This is the gripping side of a toy hand's fingertip, the surface that meets whatever the hand holds.

Datum: the axis of a cross axle, 4.70 mm over arms 1.84 mm thick, in the middle of the fingertip's thickness. x runs toward the point of the finger, y toward the palm.
- The axle carries the piece and must keep it from turning.
- Two straps on the same axle stand 4.1 mm to each side.
- The fingertip's core, between the straps' other ends, reaches to x = -4.3 mm.
- Cover plates are held on one side by two pins, which snap into 4.9 mm holes at x = 8 and x = 16 mm, y = 0, parallel to the axle.
- The fingernail's lugs begin at y = -4.3 mm, and its point is at x = 24 mm.
- Load: 0.5 N in play. A child's push on four fingers puts about 4 N on one of them.
- A rounded profile where it is touched.
- Five for each of 20,000 hands a year.

Seen from the side, the fingertip should be flat at the back and curved toward the palm. The outline is roughly a quarter ellipse. It runs to x = 19.7 mm, behind the nail's point, and to y = 11.7 mm, with corners of 3.7 mm radius. The back lies at y = -3.7 mm, 0.6 mm clear of the lugs, and the end by the axle at x = -3.7 mm, 0.6 mm clear of the core.

It is an ABS moulding, 7.8 mm thick between straps 8.2 mm apart, and tapers from its mid-plane to both faces. All its holes run the same way, so a mould of two halves makes it. It must be a brick mould that holds 0.01 mm: the cross hole grips its axle by 0.04 mm and the other holes grip their pins by 0.07 mm, and from an ordinary mould, which holds 0.1 mm, some would be loose and others jam.

The cross hole at the datum stops it from turning. 4 N at 20 mm is 80 N·mm, or about 12 N on each arm of the cross, which is under 2 MPa. The two pin holes have recesses for collar and lips. A third hole lies at y = 8 mm.

Solid, it would be thick enough to sink. Pockets from both faces leave a web of 2.2 mm behind the curve, and of 2 mm between the holes in the row.

The model, in CadQuery:

```python
"""Pad. A quarter ellipse: a cross hole at the origin, two pin holes along x and one along y."""

import math
import cadquery as cq

U = 8                                       # pitch of holes and studs
PLAY = 0.1                                  # each face stands back from the grid by this
DRAFT = 0.6
LEAN = math.tan(math.radians(DRAFT))
BEAM_W = 7.4
HOLE, RECESS, RECESS_DEEP = 4.9, 6.2, 0.9   # pin hole, and the seat for a collar or lip at each mouth
CROSS, CROSS_ARM = 4.74, 1.86               # the cross hole that takes the axle
CROSS_GRIP = 4.66                           # over one pair of its arms: the hub springs oval, and slides on by hand
SEAT = 2.8                                  # a wall so deep needs no draft: there a cross hole grips
CORE_BOSS, CORE_WALL, CORE_WEB = 3.5, 1.2, 2    # a cored beam keeps this radius round each hole, these side walls and this web
CORE_DRAFT = 1.5


def spun(profile):
    """A solid of revolution about z from (radius, z) corners."""
    return cq.Workplane("XZ").polyline(profile).close().revolve(360, (0, 0, 0), (0, 1, 0))


def cross_arms(across):
    """One pair of arms of the cross hole, along y: straight for a seat to each side, with flared mouths."""
    end, flare = U / 2, (U / 2 - SEAT) * math.tan(math.radians(3))
    w, r = CROSS_ARM / 2, across / 2
    tips = spun([(0, -end), (r + flare, -end), (r, -SEAT), (r, SEAT), (r + flare, end), (0, end)])
    return (
        cq.Workplane("XZ")
        .polyline([
            (-w - flare, -end), (w + flare, -end), (w, -SEAT), (w, SEAT),
            (w + flare, end), (-w - flare, end), (-w, SEAT), (-w, -SEAT),
        ])
        .close()
        .extrude(across, both=True)
        .intersect(tips.rotate((0, 0, 0), (0, 0, 1), 45))
    )


def pin_hole():
    """The cutter of a pin hole through the grid, about the origin."""
    end, floor = U / 2, U / 2 - RECESS_DEEP
    mouth = lambda side: [(HOLE / 2 + floor * LEAN, side * floor), (RECESS / 2, side * floor), (RECESS / 2 + RECESS_DEEP * LEAN, side * end)]
    return spun([(0, -end), *mouth(-1)[::-1], (HOLE / 2, 0), *mouth(1), (0, end)])


def axle_hole():
    """The cutter of a cross hole about the origin. It measures CROSS along x and CROSS_GRIP along y."""
    return cross_arms(CROSS_GRIP).union(cross_arms(CROSS).rotate((0, 0, 0), (0, 0, 1), 90))


def pocket(ends="oo"):
    """The cutter that cores a beam from both faces, between two holes of these kinds that lie a pitch apart about the origin.
    It leaves a boss round each; that of a pin hole ends at the floor of its recess."""
    deep, lean = (U - CORE_WEB) / 2, math.tan(math.radians(CORE_DRAFT))
    cutter = (
        cq.Workplane("XY", origin=(0, 0, U / 2))
        .rect(U, BEAM_W - 2 * CORE_WALL)
        .extrude(-deep, taper=CORE_DRAFT)
    )
    for way, kind in zip((-1, 1), ends):
        high = deep if kind == "+" else deep - RECESS_DEEP
        boss = cq.Solid.makeCone(CORE_BOSS, CORE_BOSS - high * lean, high, cq.Vector(way * U / 2, 0, CORE_WEB / 2))
        cutter = cutter.cut(cq.Workplane(obj=boss))
    return cutter.mirror("XY", union=True)


edge = BEAM_W / 2
pad = (
    cq.Workplane("XY")
    .moveTo(0, -edge)
    .lineTo(2 * U, -edge)
    .radiusArc((2 * U + 2.7, 2.5), -edge)
    .radiusArc((0.3, U + edge), -26)
    .radiusArc((-edge, U), -edge)
    .lineTo(-edge, 0)
    .radiusArc((0, -edge), -edge)
    .close()
    .extrude(U / 2 - PLAY, both=True, taper=DRAFT)
)
for side in (-1, 1):
    pad = pad.cut(
        cq.Workplane("XY", origin=(0, 0, side * U / 2))
        .polyline([(4, 4.2), (13.5, 4.2), (9.5, 7.4), (4, 9.4)])
        .close()
        .extrude(-side * 2.9)
    )
pad = pad.cut(axle_hole())
for x, y in [(U, 0), (2 * U, 0), (0, U)]:
    pad = pad.cut(pin_hole().translate((x, y, 0)))
pad = pad.cut(pocket("+o").translate((U / 2, 0, 0)))
pad = pad.cut(pocket().translate((1.5 * U, 0, 0)))

result = pad
```
